A latch needs a sliding stem that pushes three 2.5 mm balls outward when pressed and lets them in again when released. Measure heights from the rotor's foot. The housing guides the stem in a 4.5 mm bore from 3.2 to 8.1, which opens above into a 7 mm chamber. The ball holes rise outward by 10 degrees and cross the axis at 5.4. Released balls must lie within the 8.6 mm nose; after 2.3 mm of travel they must reach at least 9.4 across and stay there without force on the stem.

A return spring, 5.3 inside and 6.3 outside, pushes up at 17.4 with 2.6 N. A snap ring with a 6.2 mm opening stops the stem at 18.2. A 4 mm rod presses from above; its end rests at 21 and should have slight play. Full travel is up to 4.7 mm. We need 500 a year.

Small balls bear on this stem at points, so it is 420 stainless, turned, hardened and ground on the land.

A 3.2 mm tip lets the balls in to 8.2 across, inside the nose. A ramp then rises 0.625 mm over 1 mm of length to a 4.45 mm land, which holds them at 9.45. After 2.3 mm of travel the land's edge is at 5.0, about 1 mm below the balls' contact. The land is a plain cylinder, so balls pressed inward can't drive the stem back up.

The land runs in the 4.5 mm guide with 0.05 mm of play. A 4.7 mm shank stands inside the spring, and a 6.85 mm flange takes the spring below and the snap ring above. The 3.5 mm top passes through the ring and ends at 20.8, leaving 0.2 mm under the rod.

CAD program (build123d, mm):

```python
"""Stem."""

from build123d import *

EDGE = 0.3
FINE_EDGE = 0.1
TIP_D, TIP_Z, WEDGE_Z, LAND_D, LAND_Z, SHANK_D, SHANK_Z = 3.2, 5.5, 6.3, 4.45, 7.3, 4.7, 13.5
FLANGE_D, FLANGE_Z, FLANGE_H, PINTLE_D, PINTLE_R, STEM_TOP_Z = 6.85, 17.4, 0.8, 3.5, 0.5, 20.8


def corners(sketch, *points):
    """The sketch's vertices nearest to these points."""
    return [sketch.vertices().sort_by_distance((*point, 0))[0] for point in points]


def stem_section():
    tip, land, shank, flange, pintle = (d / 2 for d in (TIP_D, LAND_D, SHANK_D, FLANGE_D, PINTLE_D))
    with BuildSketch() as section:
        Polygon((0, TIP_Z), (tip, TIP_Z), (tip, WEDGE_Z), (land, LAND_Z), (land, SHANK_Z), (shank, SHANK_Z), (shank, FLANGE_Z),
                (flange, FLANGE_Z), (flange, FLANGE_Z + FLANGE_H), (pintle, FLANGE_Z + FLANGE_H), (pintle, STEM_TOP_Z),
                (0, STEM_TOP_Z), align=None)
        fillet(corners(section, (pintle, FLANGE_Z + FLANGE_H)), PINTLE_R)
        chamfer(corners(section, (tip, TIP_Z)), FINE_EDGE)
        chamfer(corners(section, (pintle, STEM_TOP_Z)), EDGE)
    return section.sketch


with BuildPart() as stem:
    with BuildSketch(Plane.XZ):
        add(stem_section())
    revolve()

result = stem.part
```
